This piece carries the sprung pushrod of a guitar-bridge stop and is fixed to a wooden cavity floor with 2 mm wood screws, heads 4 mm across. Measured along the pushrod from the face where its 7 mm stop collar seats, a 7.1 mm spring bears at 6 mm and the bridge block may strike a face at 41 mm; a 4.9 mm sleeve slides through the first support and a 6.4 mm plunger through the second, on one axis whose height is free. The 23 mm loose spring and a nut with a 4.8 mm head go in from above, and fingers must reach the nut. The block can push with 220 N towards the collar end, at any height. There is room for 25 mm of width, 14 mm of height and 55 mm of length; the piece should stay under 10 g, and 1,500 are needed a year, without costly tooling.

The 10 g limit points to aluminium, and 1,500 a year without a die points to milling: 6061-T6 flat bar, about 8 g finished.

Two posts stand on a 3 mm base. The gap between them is 30 mm, against the 27.8 mm that spring and nut head need when loose. The axis is 7 mm up, so the spring clears the base by 0.45 mm. Bores of 5 and 6.5 mm give both sliders 0.1 mm of play, and with the smaller behind the larger both are reamed from the front in one clamping.

The block may strike the top of the front post, 12 mm up. The 12 mm wide base then sees 220 x 10.5 / 18 = 128 MPa, about half of yield. A tongue 8 mm behind the rear post lengthens the footing against tipping.

The four 2.2 mm holes sit 8.6 mm off the centreline, so a 4 mm screw head clears the post's side by 0.6 mm. The ears blend in at 1.8 mm radius, which a 3 mm cutter can follow.

The part in CadQuery (millimetres):

```python
"""Bracket."""

import cadquery as cq

width = 12
base_t = 3
height = 12
tongue_l = 8
rear_post_t = 6
front_post_t = 5
post_gap = 30
post_chamfer = 0.2
ear_span = 22
ear_r = 3.8
ear_blend = 1.8
rear_ear_y = 3.7
ear_pitch = 28
hole_span = 17.2
hole_d = 2.2  # clears a 2 mm wood screw
axis_z = 7
front_bore = 6.5
rear_bore = 5
bore_chamfer = 0.2
arch_r = width / 2
arch_z = height - arch_r
front_post_y = rear_post_t + post_gap
front_y = front_post_y + front_post_t
posts = [(0, rear_post_t), (front_post_y, front_post_t)]
ear_ys = [rear_ear_y, rear_ear_y + ear_pitch]
ear_centres = [(side * (ear_span / 2 - ear_r), y) for y in ear_ys for side in (-1, 1)]
hole_centres = [(side * hole_span / 2, y) for y in ear_ys for side in (-1, 1)]


def is_root(edge):
    c = edge.Center()
    return abs(abs(c.x) - arch_r) < 0.01 and any(abs(c.y - y) < ear_r for y in ear_ys)


ears = cq.Workplane("XY").pushPoints(ear_centres).circle(ear_r).extrude(base_t)
bracket = (
    cq.Workplane("XY")
    .moveTo(-arch_r, front_y)
    .lineTo(-arch_r, arch_r - tongue_l)
    .threePointArc((0, -tongue_l), (arch_r, arch_r - tongue_l))
    .lineTo(arch_r, front_y)
    .close()
    .extrude(base_t)
    .union(ears)
    .edges("|Z")
    .filter(is_root)
    .fillet(ear_blend)
)

for y, thickness in posts:
    foot = (
        cq.Workplane("XY")
        .box(width, thickness, arch_z - base_t, centered=(True, False, False))
        .edges("|Z")
        .chamfer(post_chamfer)
        .translate((0, y, base_t))
    )
    arch = (
        cq.Workplane("XY", origin=(0, 0, arch_z))
        .polyline(
            [
                (0, y),
                (arch_r - post_chamfer, y),
                (arch_r, y + post_chamfer),
                (arch_r, y + thickness - post_chamfer),
                (arch_r - post_chamfer, y + thickness),
                (0, y + thickness),
            ]
        )
        .close()
        .revolve(180, (0, 0, 0), (0, -1, 0))
    )
    bracket = bracket.union(foot).union(arch)

result = (
    bracket
    .copyWorkplane(cq.Workplane("XY", origin=(0, 0, base_t)))
    .pushPoints(hole_centres)
    .hole(hole_d)
    .copyWorkplane(cq.Workplane("ZX", origin=(0, front_y, axis_z)))
    .pushPoints([(0, 0)])
    .cskHole(front_bore, front_bore + 2 * bore_chamfer, 90, front_post_t)
    .copyWorkplane(cq.Workplane("XZ", origin=(0, 0, axis_z)))
    .pushPoints([(0, 0)])
    .hole(rear_bore, rear_post_t)
)
```
